- Closes one side of a robot's wrist housing: a belt runs behind one cover, coiled leads behind the other. 400 a year.
- Datum: the middle of the housing's flat oval face, x along the oval.
- Flat face: two ends of 48 mm radius, 105 mm apart.
- Opening in it: two 80 mm circles 105 mm apart, joined by a waist 68 mm wide. On the belt's side, recesses for four motor screws widen one circle in places, to 43 mm from its centre.
- Threads: M3, 8 deep, at (±28, ±40.5) and (±96, 0).
- A soft gasket, 1 mm thick when squeezed, lies between.
- Parts inside come level with the face, so nothing may project inward.
- Button-head screws, 5.7 mm across and 1.65 high, must not stand proud: the wrist brushes past cartons.
- Hosed down, often knocked.

A flat plate answers the lack of room behind the face. It is laser-cut from 4 mm aluminium 5052, then drilled and counterbored on a mill, tumbled and painted.

The outline is an oval 198 × 93 mm. That covers the opening all round and stays about 1.5 mm inside the edge of the flat face, so no rim overhangs to catch a carton.

The counterbores are 7 mm wide and 2 mm deep, which sinks the heads 0.35 mm and leaves 2 mm of metal under them. The end screws lie only 3 mm from the rim, so a round counterbore would break through it. Every counterbore is therefore run straight out through the edge as a notch, which leaves no thin sliver and lets water drain.

CAD program (CadQuery, mm):

```python
"""Wrist cover. Its inner face is on z = 0, which lies on the gasket, 1 mm out from the housing's face; z points outward."""

import cadquery as cq

CLEAR = {3: 3.4}

BELT_C = {5: 105}  # centres of the pulleys
COVER_R, COVER_T = 46, 4
COVER_SCREWS = [(28, 40.5), (-28, 40.5), (-28, -40.5), (28, -40.5), (-96, 0), (96, 0)]  # from the middle of the oval
COVER_SINK = (7, 2)  # counterbore: across, deep
NOTCH_L, NOTCH_OUT, CUTTER = 13, 4, 6

cover_w = 2 * COVER_R + 1
floor_z = COVER_T - COVER_SINK[1]

cover = (
    cq.Workplane("XY")
    .slot2D(BELT_C[5] + cover_w, cover_w)
    .extrude(COVER_T)
    .faces(">Z")
    .workplane(origin=(0, 0, COVER_T))
    .pushPoints(COVER_SCREWS)
    .cboreHole(CLEAR[3], COVER_SINK[0], COVER_SINK[1])
)

# The counterbores open outward through the rim
side_notches = (
    cq.Workplane("XY", origin=(0, 0, floor_z))
    .rarray(2 * 28, 2 * (40.5 + NOTCH_OUT), 2, 2)
    .box(COVER_SINK[0], NOTCH_L, COVER_SINK[1] + 1, centered=(True, True, False))
    .edges("|Z")
    .fillet(CUTTER / 2)
)
end_notches = (
    cq.Workplane("XY", origin=(0, 0, floor_z))
    .rarray(2 * (96 + NOTCH_OUT), 1, 2, 1)
    .box(NOTCH_L, COVER_SINK[0], COVER_SINK[1] + 1, centered=(True, True, False))
    .edges("|Z")
    .fillet(CUTTER / 2)
)

result = cover.cut(side_notches).cut(end_notches)
```
